Where a conveyor's plate chain turns round its end sprocket, a wedge opens between the chain and the base plate. Fingers must not get in: no gap may exceed 5 mm.

Datum: the base plate's top, and the conveyor's middle. The chain's centre is at x = −143, the sprocket's axis at y = 241.3, 60 above the plate. The slats are 32 wide and 23 long, and sit on every second link of a chain of 12.7 pitch. Round the sprocket, which has 22 teeth, their flat faces run at 55.55 radius. The plate ends at y = 285. A beam's face stands at x = −108. Threads M4 are at x = −115, y = 261 and 273.

The sprocket moves up to 5 mm either way along y when the chain is tensioned, and the guard has to keep its gap. Expect a hand's push, dry indoor air and 400 pieces a year.

The guard has to fill a curved wedge and carry a flat ear beside it. Printed from PA12 powder, that is one piece without a mould.

The slats' corners sweep a radius of √(55.55² + 11.5²) = 56.7. The guard's hollow face has 60, so the gap is 3.3 at the corners and 4.45 at the flats, which a printed part's ±0.3 can raise to 4.75. A hollow of 60.5 would have 4.95 at the flats, and leave nothing of the 5 allowed for that tolerance.

Between slats 23 long the guard alone does not keep the 5. Round the sprocket two neighbours' corners part by 2 × 56.7 × sin(16.36° − 11.70°) = 9.2, and a fingertip that sinks in there is carried against the guard's edge. No shape of guard closes that opening, so the chain's designer is asked for plates 12 long on every link instead, which part by only 2 × 55.9 × sin(8.18° − 6.16°) = 3.9. Their corners sweep 55.9 and clear the same hollow by 4.1, so this guard suits them. Fingers are kept out only once the chain has these plates. The body is 34 wide, 1 mm more than the slat on each side. It starts at y = 258 and ends at the plate's edge, where its outer face points at the sprocket's axis and so meets the slats square.

The ear, 17 × 35 and 4 thick, lies on the inner side, 1 mm from the beam. Its single slot is 4.5 wide with 22 between end centres. The two screws are 12 apart, so the guard can follow the sprocket by 5 mm either way.

The part in CadQuery (millimetres):

```python
"""Mirrored nip guard."""

import cadquery as cq

BASE_Z = 158
BASE = (370, 570, 6)
BASE_TOP = BASE_Z + BASE[2]
CHAIN_X = 143
CHAIN_PITCH = 12.7
RUN_PITCHES = 38
SHAFT_Z = 224
SHAFT_Y = RUN_PITCHES * CHAIN_PITCH / 2
TAKE_UP = 10
NIP_R, NIP_TOE, NIP_W, NIP_EAR, NIP_SCREWS = 60, 258, 34, (17, 35, 4), [(115, y) for y in (261, 273)]
CLEAR = {3: 3.4, 4: 4.5, 5: 5.5, 6: 6.6, 8: 9, 10: 11}


def make_nip_guard():
    """Fills the wedge between base and chain, and meets the slats square; its slot lets it follow the idler"""
    (length, width, thick), end, axis = NIP_EAR, BASE[1] / 2, SHAFT_Z - BASE_TOP
    (x, first), (_, last) = NIP_SCREWS
    plane = cq.Workplane("YZ", origin=(CHAIN_X, 0, 0))
    wedge = (
        plane.polyline([(NIP_TOE, 0), (end, 0), (SHAFT_Y, axis), (NIP_TOE, axis / 2)])
        .close()
        .extrude(NIP_W / 2, both=True)
    )
    idler = (
        cq.Workplane("YZ", origin=(CHAIN_X, 0, 0))
        .moveTo(SHAFT_Y, axis)
        .circle(NIP_R)
        .extrude(NIP_W, both=True)
    )
    ear = (
        cq.Workplane("XY")
        .moveTo(CHAIN_X - NIP_W / 2 - length / 2, end - width / 2)
        .rect(length, width)
        .moveTo(x, (first + last) / 2)
        .slot2D(last - first + TAKE_UP + CLEAR[4], CLEAR[4], 90)
        .extrude(thick)
    )
    return wedge.cut(idler).union(ear)


result = make_nip_guard().mirror("YZ")
```
